Two rails run fore and aft through a drone's body and carry a tray of batteries and electronics. Design one rail; 300 are needed a year.

Datum: rear face of the main frame, x forward; y from the centre plane.

- Frames to tie into: x = 0 to 6, 116 to 122, 258 to 264 and 614 to 618 mm. Their openings will be cut to suit.
- The tray lies on top from x = 142 to 552. Its 2.9 mm tapping screws are at x = 172, 302 and 397, y = 54.5, and reach 9 mm below it.
- A fuel tank 90 mm wide must slide between the rails. Room for a rail: y = 46 to 65.
- Load: the tray with its contents is about 1.1 kg, at 125 m/s², so 70 N a rail. The batteries lie between the last two frames.
- Petrol vapour and damp, -15 to 40 °C.

The longest free span is 350 mm, between the last two frames. With all 70 N in its middle, the moment is 70 x 350 / 4 = 6,125 N mm. A 15 mm square rail then sees 6,125 / 562 = 11 MPa, which straight-grained spruce carries with ease.

Spruce is light, glues well to the frames and holds a tapping screw without inserts. It is sawn to a plain square bar 618 mm long, from the rear face of the first frame to the front face of the last, so that it is glued at all four.

With its middle at y = 54.5 the rail covers 47 to 62 mm, which leaves the tank 2 mm a side. Three 2 mm pilot holes keep the screws from splitting it. It is to be varnished against damp and petrol.

The model, in FreeCAD:

```python
"""Tray rail.

x runs forward, with the rear face of the main frame at 508; y counts from the rail's own middle, z up from its underside.
"""

import FreeCAD as App
import Part
from FreeCAD import Vector

RIGHT = -1
LEFT = 1
HANDS = (RIGHT, LEFT)
THIN_PLY = 4
MAIN_FRAME_X = 508
FRONT_FRAME_X = 1122
RAIL = 15
RAIL_Y = 54.5
WOOD_PILOT = 2
TRAY_SCREWS = [(x, RAIL_Y * hand) for x in (680, 810, 905) for hand in HANDS]


def board_between(rear, front, width, thickness):
    return Part.makeBox(front - rear, width, thickness, Vector(rear, -width / 2, 0))


part = board_between(MAIN_FRAME_X, FRONT_FRAME_X + THIN_PLY, RAIL, RAIL)
for x in sorted({x for x, _ in TRAY_SCREWS}):
    part = part.cut(Part.makeCylinder(WOOD_PILOT / 2, RAIL, Vector(x, 0, 0)))

result = part
Part.show(result)
```
